A user turns this ring by hand, up to 5 N m, to draw a socket's lid onto its seal. Z is zero at the mouth, positive outward, with the lid locked.

The ring turns on the lid's 48 mm hub and presses on a rib at Z 7, radius 30.5. A cap 55.6 mm across, with its underside at Z 9.7, keeps it on. On the socket, two ramps reach out to radius 40.8 from a collar of radius 34.3. Their fronts lie at Z −3, and their backs end level at Z −6. The ring must hook behind them after passing two gaps between them. The lid's hinge arm, 24.6 mm wide, lies between radius 34.8 and 41.6, and should stop the ring at both ends of a 120° turn. Behind the ring the arm runs outward to its hinge, with its top at Z −12.5 and a 4 mm fillet in the corner.

Stay within 13 mm behind the mouth; neighbouring sockets stand at 110 mm centres. Wet or gloved hands, outdoors. 50,000 a year. Our moulds have no cores that move inward, but we can cut mouldings afterwards.

The hooks are undercuts inside a closed skirt, and the mould cannot form them directly. So the PA6 V0 ring is injection moulded in two plates with a pair of hollow pillars inside. A keyseat cutter then opens a track 4 mm high across each. The 3 mm ramps run in the track, and the pillar's foot, 14 mm wide, remains as the lug. The track stops at radius 41.6, so the 2.3 mm skirt stays closed.

The lugs reach in to radius 36 and overlap the ramps by 4.8 mm. Above the track, the pillar's head meets the hinge arm at each end of the turn. They touch at the pillar's rounded corner, and the push there passes 35 mm from the axis, so at 5 N m it is about 143 N.

The web under the cap is 2.2 mm thick, with 0.5 mm of play. Two wings, 98.4 mm over all, take about 50 N each at full torque. Six ribs and shallow scallops help wet hands.

CAD program (CadQuery, mm):

```python
"""Bayonet ring. The track parts each lug from its pillar and leaves the skirt closed."""

import cadquery as cq

WALL = 2.5
DRAFT = 0.6
PLAY = 0.2
ROUND = 1.5
BLEND = 0.8
STACK_PLAY = 0.4  # where the tolerances of three mouldings add up
LEDGE_Z = -3
LEDGE_T = 3
HUB_R = 24
THRUST_Z = 7
CAP_R = 27.8
CAP_Z = 9.7
RING_R, RING_IN_R, RING_MOUTH_R, BAND_R = 44.7, 42.2, 43.2, 46
RING_TOP, RING_EDGE_Z, STEP_Z, BAND_Z, SCALLOP_Z, RING_FOOT = 10.5, 7.7, -4.2, -5.8, -8, -11.2
GRIPS, RIB_W, RIB_CORNER, SCALLOP_DEPTH = 8, 4.5, 1.2, 0.8
WING_W, WING_R, WING_TOP, WING_CORNER = 4.6, 49.2, 12.8, 3.5
LUG_R = 36
LUG_T = 4.7
LUG_W = 14
LUG_ANGLE = 60
LUG_WALL, LUG_CORNER, TRACK_R, TRACK_W = 1.8, 1, 41.6, 4  # the ledges run in a track over the lugs
LUG_Z = LEDGE_Z - LEDGE_T


def wing():
    above = (
        cq.Workplane("XZ")
        .polyline([(CAP_R, RING_TOP - PLAY), (WING_R, WING_TOP), (WING_R, WING_TOP + 2), (CAP_R, WING_TOP + 2)])
        .close()
        .extrude(WING_W, both=True)
    )
    return (
        cq.Workplane("XY", origin=((WING_R + CAP_R + 0.5) / 2, 0, SCALLOP_Z))
        .rect(WING_R - CAP_R - 0.5, WING_W)
        .extrude(WING_TOP - SCALLOP_Z + 1, taper=DRAFT)
        .cut(above)
        .edges(">Z")
        .fillet(WING_CORNER)
        .edges()
        .filter(lambda e: abs(e.Center().y) > 1 and e.Center().x > CAP_R + 2 and e.Center().z > BAND_Z)
        .fillet(ROUND)
    )


def rib():
    return (
        cq.Workplane("XY", origin=((BAND_R + RING_IN_R) / 2, 0, BAND_Z))
        .rect(BAND_R - RING_IN_R, RIB_W)
        .extrude(RING_EDGE_Z - BAND_Z, taper=DRAFT)
        .faces(">Z")
        .edges(">X")
        .fillet(RIB_CORNER)
    )


def ring_room():
    """The inside of the bayonet ring."""
    section = (
        cq.Sketch()
        .polygon([(0, RING_FOOT), (RING_MOUTH_R, RING_FOOT), (RING_IN_R + PLAY, STEP_Z), (RING_IN_R, RING_EDGE_Z - WALL),
                  (LUG_R + 1, THRUST_Z), (0, THRUST_Z), (0, RING_FOOT)])
        .vertices(cq.selectors.NearestToPointSelector((RING_IN_R, RING_EDGE_Z - WALL, 0)))
        .fillet(BLEND)
    )
    return cq.Workplane("XZ").placeSketch(section).revolve(360, (0, 0, 0), (0, 1, 0))


def lug_pillar():
    """A channel on the skirt's inside, whose foot is the lug and whose head meets the lid's arm."""
    foot_z = LUG_Z - LUG_T
    outside = cq.Sketch().rect(LUG_W, LUG_W).vertices().fillet(LUG_CORNER)
    inside = cq.Sketch().rect(LUG_W, LUG_W - 2 * LUG_WALL).vertices().fillet(BLEND)
    channel = (
        cq.Workplane("XY", origin=(LUG_WALL + LUG_W / 2, 0, foot_z))
        .placeSketch(inside)
        .extrude(THRUST_Z - foot_z, taper=DRAFT)
    )
    return (
        cq.Workplane(cq.Plane((LUG_W / 2, 0, THRUST_Z), (1, 0, 0), (0, 0, -1)))
        .placeSketch(outside)
        .extrude(THRUST_Z - foot_z, taper=DRAFT)
        .cut(channel)
    )


def ring_moulding():
    """Two hollow pillars for the lugs lie on X; the wings stand LUG_ANGLE clockwise of them."""
    recess_r, recess_z, bore_r = CAP_R + STACK_PLAY, CAP_Z - PLAY / 2 - STACK_PLAY, HUB_R + 1.5 * PLAY
    edge = (RING_R - PLAY, RING_EDGE_Z)
    outline = (
        cq.Workplane("XY")
        .polyline([(recess_r, RING_TOP), (recess_r, recess_z), (bore_r, recess_z), (bore_r, RING_FOOT), (BAND_R - PLAY, RING_FOOT),
                   (BAND_R + PLAY, SCALLOP_Z), (BAND_R + PLAY / 2, BAND_Z), (RING_R, STEP_Z), edge])
        .radiusArc((recess_r, RING_TOP), -150)
        .close()
    )
    section = (
        cq.Sketch()
        .face(outline.val())
        .vertices(cq.selectors.NearestToPointSelector((*edge, 0)))
        .fillet(ROUND)
    )
    ring = cq.Workplane("XZ").placeSketch(section).revolve(360, (0, 0, 0), (0, 1, 0))

    scallop = (
        cq.Workplane("XZ")
        .moveTo(BAND_R - SCALLOP_DEPTH, RING_FOOT)
        .rect(WALL, SCALLOP_Z - RING_FOOT, centered=False)
        .revolve(180 / GRIPS, (0, 0, 0), (0, 1, 0))
    )
    for k in range(GRIPS):
        grip = rib() if k % (GRIPS // 2) else wing()
        ring = ring.union(grip.rotate((0, 0, 0), (0, 0, 1), 360 * k / GRIPS - LUG_ANGLE))
        ring = ring.cut(scallop.rotate((0, 0, 0), (0, 0, 1), 360 * (k - 0.25) / GRIPS - LUG_ANGLE))

    pillar = lug_pillar().translate((LUG_R, 0, 0))
    room = ring_room().cut(pillar).cut(pillar.rotate((0, 0, 0), (0, 0, 1), 180))
    return ring.cut(room)


track = cq.Workplane("XY", origin=(0, 0, LUG_Z)).circle(TRACK_R).extrude(TRACK_W)

result = ring_moulding().cut(track)
```
